- Shelf over the battery of a driverless truck, for its computer and control units.
- Datum: x forwards from the rear bulkhead, y to the left from the truck's centre.
- It rests on two steel rails at y = ±300, each with M6 threads at x = 44 and 218.
- The front wall is at x = 262 and the side plates at y = ±454. Cables must pass down in front, behind and at both sides.
- Units with M4 x 8 screws through 3 mm feet:
  - computer: x = 42 and 216, y = -195
  - safety controller: x = 47 and 211, y = -25
  - converter: x = 37 and 141, y = 245
  - router: x = 164 and 228, y = 245
  - inertial sensor: x = 39 and 89, y = 45
- Circuit board on M3 standoffs with 5 mm studs: x = 69 and 189, y = 75 and 155.
- Units: 3.2 kg together. Driving shakes the tray.
- 200 a year, dry.

The rails stand 600 mm apart with nothing between them, and a motion sensor sits near the middle. Stiffness therefore decides more than strength.

I use 5 mm aluminium 6061. With the units and its own weight, 49 N in all, it sags 0.9 mm. Steel sheet of the same weight would be 1.7 mm thick and sag about 7.5 mm.

The thickness also takes the screws: 5 mm of thread for the M4 screws and for the standoffs' studs, with no nuts underneath.

The tray is 206 x 630 mm. That leaves 28 mm open in front and behind, and 139 mm at each side, for cables to drop past. It is a flat plate, laser cut with 5 mm corners and drilled in a jig. Four 6.6 mm holes fix it to the rails, so the wired tray can be lifted out as one.

CAD program (CadQuery, mm):

```python
"""Control tray. x = 26 here is the brief's x = 0, the bulkhead's front face; z = 0 is the tray's underside."""

import cadquery as cq

SIDES = (-1, 1)  # right, left
CLEAR = {3: 3.4, 4: 4.5, 5: 5.5, 6: 6.6, 8: 9, 10: 11, 12: 13.5, 16: 17.5}


def grid(us, vs):
    return [(u, v) for u in us for v in vs]


RAIL_HOLES_X = (70, 244)
TRAY_RAIL_Y = 300
TRAY_T = 5
BOARD_AT = (155, 115)
BOARD_HOLES = grid((-60, 60), (-40, 40))

UNITS = {
    "Computer": ((155, -195), (160, 170, 60)),
    "Safety controller": ((155, -25), (150, 100, 70)),
    "Converter": ((115, 245), (90, 80, 40)),
    "Router": ((222, 245), (50, 80, 30)),
    "Inertial sensor": ((90, 45), (36, 28, 20)),
}


def unit_holes(name):
    (x, y), size = UNITS[name]
    return [(x + k * (size[0] / 2 + 7), y) for k in SIDES]


TRAY_UNITS = ["Computer", "Safety controller", "Converter", "Router", "Inertial sensor"]
BOARD_SPOTS = [(BOARD_AT[0] + x, BOARD_AT[1] + y) for x, y in BOARD_HOLES]

result = (
    cq.Workplane("XY", origin=(54, 0, 0))
    .box(260 - 54, 2 * (TRAY_RAIL_Y + 15), TRAY_T, centered=(False, True, False))
    .edges("|Z")
    .fillet(5)
    .faces(">Z")
    .workplane(origin=(0, 0, 0))
    .pushPoints(grid(RAIL_HOLES_X, (-TRAY_RAIL_Y, TRAY_RAIL_Y)))
    .hole(CLEAR[6])
    .pushPoints([h for name in TRAY_UNITS for h in unit_holes(name)])
    .hole(4)
    .pushPoints(BOARD_SPOTS)
    .hole(3)
)
```
